A gripper's two jaws are kept in step by a pinion that turns through about 190° on this fixed axle. With heights taken from the floor of the pinion's chamber, the aluminium housing has an 8 mm hole 18 mm deep below it, its edge chamfered 0.6 mm; the pinion, 12 mm wide with an 8 mm bore chamfered 0.6 mm, must be carried 1.5 mm above the floor; and a cover reaches down to 15.6 mm, with an 8 mm hole going up to 20.6 mm that can steady the end. If one jaw is blocked, both tooth forces add up to 2.0 kN sideways at mid-pinion. It is greased once for long service, and 800 are needed a year.

I size the axle as if the cover gave no help. The 2.0 kN acts 7.5 mm above the floor, so the moment there is 15 N m, and an 8 mm section sees 300 MPa. Hardened 420 stainless has ample reserve, and gives a hard journal that resists rust under old grease.

The lower end is 16 mm long and pressed in with 0.03 mm of interference. That length spreads the tilting load: the worst pressure it puts on the aluminium is about 120 MPa. A 14 mm collar, 1.5 mm high, stops the axle at the right depth and is the pinion's lower thrust face.

Above it the 7.96 mm journal leaves 0.04 mm for the pinion to turn. It is 18.5 mm long, so its end stands 4.4 mm inside the cover. Radii of 0.5 mm on both sides of the collar ease the stress and clear the neighbours' 0.6 mm chamfers. Seat and journal are ground in one holding, between centres. With plain ends the axle would have to be held by one of them while the other is ground, and the two could come out of line. So each end has a 60° centre hole, drilled 2 mm before hardening, 4.5 mm deep and 4.25 mm wide at its mouth, which the 6.8 mm flat inside the chamfer has room for.

The part in FreeCAD (millimetres):

```python
"""Pinion axle. Origin: the underside of the collar, which stops it in the housing and carries the pinion."""

import math

import FreeCAD as App
import Part
from FreeCAD import Vector

RUN_PLAY = 0.04
PRESS = 0.03
AXLE_D = 8
AXLE_SEAT_L = 16
JOURNAL_L = 18.5
COLLAR_D = 14
COLLAR_H = 1.5
AXLE_ROOT, AXLE_LEAD = 0.5, 0.6
CENTRE_D, CENTRE_MOUTH_D, CENTRE_DEPTH, CENTRE_ANGLE = 2, 4.25, 4.5, 60


def circles_at(shape, z):
    return [e for e in shape.Edges
            if isinstance(e.Curve, Part.Circle) and abs(e.Curve.Center.z - z) < 1e-4]


collar = Part.makeCylinder(COLLAR_D / 2, COLLAR_H)
seat = Part.makeCylinder((AXLE_D + PRESS) / 2, AXLE_SEAT_L, Vector(0, 0, -AXLE_SEAT_L))
journal = Part.makeCylinder((AXLE_D - RUN_PLAY) / 2, JOURNAL_L, Vector(0, 0, COLLAR_H))
axle = collar.multiFuse([seat, journal]).removeSplitter()

rims = circles_at(axle, -AXLE_SEAT_L) + circles_at(axle, COLLAR_H + JOURNAL_L)
axle = axle.makeChamfer(AXLE_LEAD, rims)
at_collar = circles_at(axle, 0) + circles_at(axle, COLLAR_H)
axle = axle.makeFillet(AXLE_ROOT, [e for e in at_collar if e.Curve.Radius < COLLAR_D / 2 - 1])

# Centre holes, between which seat and journal are ground in one holding
mouth_h = (CENTRE_MOUTH_D - CENTRE_D) / 2 / math.tan(math.radians(CENTRE_ANGLE / 2))
for z, inward in ((COLLAR_H + JOURNAL_L, Vector(0, 0, -1)), (-AXLE_SEAT_L, Vector(0, 0, 1))):
    end = Vector(0, 0, z)
    axle = axle.cut(Part.makeCone(CENTRE_MOUTH_D / 2, CENTRE_D / 2, mouth_h, end, inward))
    axle = axle.cut(Part.makeCylinder(CENTRE_D / 2, CENTRE_DEPTH, end, inward))

result = axle
Part.show(result)
```
